A welding robot is bolted to the top of a tube pedestal, and this plate is the face between them. The datum is the centre of its upper face, with x toward the front of the robot's foot.

- Below: four 100 mm square legs centred at ±200 mm both ways, with 100 mm tubes between them under all four edges. Plate and tubes are each welded to the legs, not to each other.
- Above: three M16 × 55 screws of class 12.9 at (215, 0), (−125, 210) and (−125, −210), each reaching 24 mm below the face.
- Two 25 mm locating sleeves round the rear screws, standing 4 mm into the plate.
- A 60 mm square mast tube is welded on top, from (228, 205) outward at 122 degrees from x.
- Tilting moment from the robot: 4 kN m, either way.
- 1,500 a year.

The foot screws all land over the edge tubes, but the plate is not welded to those, so an upward pull reaches the legs only by bending the plate. With 340 mm between front and rear screws, 4 kN m puts about 12 kN on the single front one. Midway between leg centres 400 mm apart, that bends the plate with 1.2 kN m at most. A strip only 100 mm wide, less the 16 mm hole, bears it at 137 MPa, against a yield of 225 MPa.

The thickness follows from the thread. At 25 mm the plate takes the full 24 mm of the front screw, one and a half diameters, but only about 16 mm at the rear, where the cone of the drill runs on below the sleeve seats. One diameter of thread in S235 would yield under the full preload of a 12.9 screw, so all three are tightened as if they were class 8.8, to about 200 N m. That still clamps with about 75 kN each.

I laser-cut a 500 mm square of S235, flush with the legs' outer faces, with 8 mm corners. The holes are not cut on the laser: welding would pull them out of place. They are tapped through, and the two 25 mm sleeve seats reamed 4 mm deep, once the pedestal is welded. Paint comes last.

CAD program (FreeCAD, mm):

```python
"""Top plate. The origin is the centre of its lower face; the brief's datum, on the upper face, lies at z = 25."""

import math
import FreeCAD as App
import Part
from FreeCAD import Vector

JIG_DRILL_POINT = 118


def revolved(outside):
    """A solid about z from lines of (diameter, z)."""
    points = [Vector(d / 2, 0, z) for d, z in outside]
    profile = Part.Face(Part.makePolygon(points + points[:1]))
    return profile.revolve(Vector(0, 0, 0), Vector(0, 0, 1), 360)


def drill_tip(d, angle):
    return d / 2 / math.tan(math.radians(angle / 2))


def guide_seat(d, depth):
    """A reamed seat below z = 0, with the drill that starts it."""
    pilot_d, pilot_depth = d - 0.2, depth + 0.5
    return revolved([
        (0, -pilot_depth - drill_tip(pilot_d, JIG_DRILL_POINT)),
        (pilot_d, -pilot_depth),
        (pilot_d, -depth),
        (d, -depth),
        (d, 0),
        (0, 0),
    ])


FOOT_BOLTS = [(215, 0), (-125, 210), (-125, -210)]
FOOT_BOLT_D = 16
GUIDE_D = 25
GUIDE_SEAT = 4
STAND_W = 500
STAND_CORNER = 8
TOP_T = 25

plate = Part.makeBox(STAND_W, STAND_W, TOP_T, Vector(-STAND_W / 2, -STAND_W / 2, 0))
corners = [e for e in plate.Edges if abs(e.CenterOfMass.z - TOP_T / 2) < 1e-6]
plate = plate.makeFillet(STAND_CORNER, corners)

for x, y in FOOT_BOLTS:
    plate = plate.cut(Part.makeCylinder(FOOT_BOLT_D / 2, TOP_T + 4, Vector(x, y, -4)))

seat = guide_seat(GUIDE_D, GUIDE_SEAT)
for x, y in FOOT_BOLTS[1:]:
    plate = plate.cut(seat.translated(Vector(x, y, TOP_T)))

result = plate
Part.show(result)
```
